A light cleaning robot rolls on four equal wheels and needs 800,000 tyres a year. Each wheel's rim is 19.4 mm across and 10 mm wide, with a ridge 0.4 mm high round its middle; its axle is 13 mm above the floor. The wheel pockets leave a 14.4 mm radius and 12 mm of width.

Two of the wheels are driven and carry 1.1 N each. They must grip smooth, dusty or damp floors with a friction of about 0.8 when clean, yet their whole axle also swivels on the spot about a vertical axis. The other two roll freely under 1.4 N each. The tyre must stay on without adhesive.

Grip under so little weight decides the material: natural rubber, compression moulded. The outside is moulded 26 mm across for the 13 mm axle height; the stretch on the rim lifts the axle by about 0.3 mm more.

The bore is 18.6 mm, so the rim stretches it by 0.8 mm, or 4.3 %. That tension and the rim's ridge hold the tyre without adhesive.

The tread is crowned, dropping about 0.5 mm toward the sides before the edges are rounded. The tyre therefore touches mainly near its middle. The driven wheels are fixed to one axle, 16 mm each side of the swivel axis, so their tyres slide when it swivels, crowned or not. The crown only keeps the contact from moving to a tyre's outer edge, 21 mm out, where the same friction would resist the swivel by nearly a third more. A plain centre band 1.6 mm wide keeps rolling smooth. On each side of it, 24 cross grooves, 1 mm wide and up to 1 mm deep, give edges that work through dust.

The mould parts on the centre band, so both halves of the grooves pull out straight.

The part in build123d (millimetres):

```python
"""Tyre."""

from build123d import *

TYRE_D = 26
TYRE_WIDTH = 10
TREADS = 24
WHEEL_D = 19.4
TYRE_STRETCH = 0.8
CUT = Mode.SUBTRACT


def level(z):
    return Plane.XY.offset(z)


r, inner, half = TYRE_D / 2, (WHEEL_D - TYRE_STRETCH) / 2, TYRE_WIDTH / 2
with BuildPart() as tyre:
    with BuildSketch(Plane.XZ) as section:
        with BuildLine():
            Polyline((r - 0.5, half), (inner, half), (inner, -half), (r - 0.5, -half))
            ThreePointArc((r - 0.5, -half), (r, 0), (r - 0.5, half))
        make_face()
        fillet(section.vertices().group_by(Axis.X)[-1], 1)
    revolve(axis=Axis.Z)
    # Tread blocks each side of a centre band
    for way in (1, -1):
        with BuildSketch(level(way * 0.8)):
            with PolarLocations(r, TREADS):
                Rectangle(2, 1)
        extrude(amount=way * half, mode=CUT)

result = tyre.part
```
